A glass-epoxy suction plate for thin wafers carries its air in a 5 mm wide groove along its back, and this part closes that groove against 20 kPa of vacuum and a release puff of 0.2 bar. Taking x from the plate's mounting end and y from its centreline, the groove runs from (26, 24) to (26, 0) and on to (175, 0), with arms out to y ±31 at x 103 and 175, and prongs from the ends of the second arm to x 211; its inner corners are rounded to 6.7 mm. Around it lies a level seat, 14 mm wide with round ends and 2.2 mm radii where the arms meet, 0.8 mm below the back face; nothing may stand proud of that face, in room air at 15 to 45 °C, and 2,800 are needed a year.

Thin sheet is enough for a groove 5 mm wide. At 20 kPa, 0.5 mm of G10 sees 0.75 x 0.02 x (5/0.5)² = 1.5 MPa, and about 4 MPa over the 12.6 mm opening where the runs cross, little for this laminate.

I glue it with epoxy. At 13 mm wide it overlaps the groove by 4 mm on each side, and the puff pulls on that glue with only 0.1 N per millimetre of length. The 0.5 mm left all round takes the surplus epoxy. With 0.1 mm of glue the cover lies 0.2 mm below the back face, enough to absorb thick sheet.

The outline follows the groove with round ends. Where arms meet, the radius is 2.7 mm, which keeps the gap even and lets a 5 mm cutter round the whole shape. Covers are routed 28 at a time from one sheet; a laser would char the epoxy. The single inlet arm means the cover fits only one way up.

The model, in build123d:

```python
"""Cover. Lies sunk in the back, open to the room, so a leak in its seam can't hold the wafer behind."""

from build123d import *

CORNER_R = 2.2  # the seat's radius where arms meet; the cover's is larger by the gutter
PORT_X = 26
WAFER_X = 157  # the wafer's centre, from which the plate's suction pads are set out
PAD_REACH, PAD_Y = 54, 31
NEAR_X, FAR_X = WAFER_X - PAD_REACH, WAFER_X + PAD_REACH
FORK_X = 175
WELL_Y = 24
RUNS = [((PORT_X, WELL_Y), (PORT_X, 0)), ((PORT_X, 0), (FORK_X, 0)),
        *[((x, -PAD_Y), (x, PAD_Y)) for x in (NEAR_X, FORK_X)],
        *[((FORK_X, y), (FAR_X, y)) for y in (-PAD_Y, PAD_Y)]]
COVER_W, COVER_T = 13, 0.5
GUTTER = 0.5
SEAT_W = COVER_W + 2 * GUTTER


def air_track(width):
    """A spine with an inlet, a cross arm and a fork: the shape of groove, seat and cover."""
    with BuildSketch() as shape:
        for a, b in RUNS:
            SlotCenterPoint((Vector(a) + Vector(b)) / 2, b, width)
        crotches = shape.vertices() - shape.edges().filter_by(GeomType.CIRCLE).vertices()
        fillet(crotches, CORNER_R + (SEAT_W - width) / 2)
    return shape.sketch


with BuildPart() as cover:
    with BuildSketch():
        add(air_track(COVER_W))
    extrude(amount=COVER_T)

result = cover.part
```
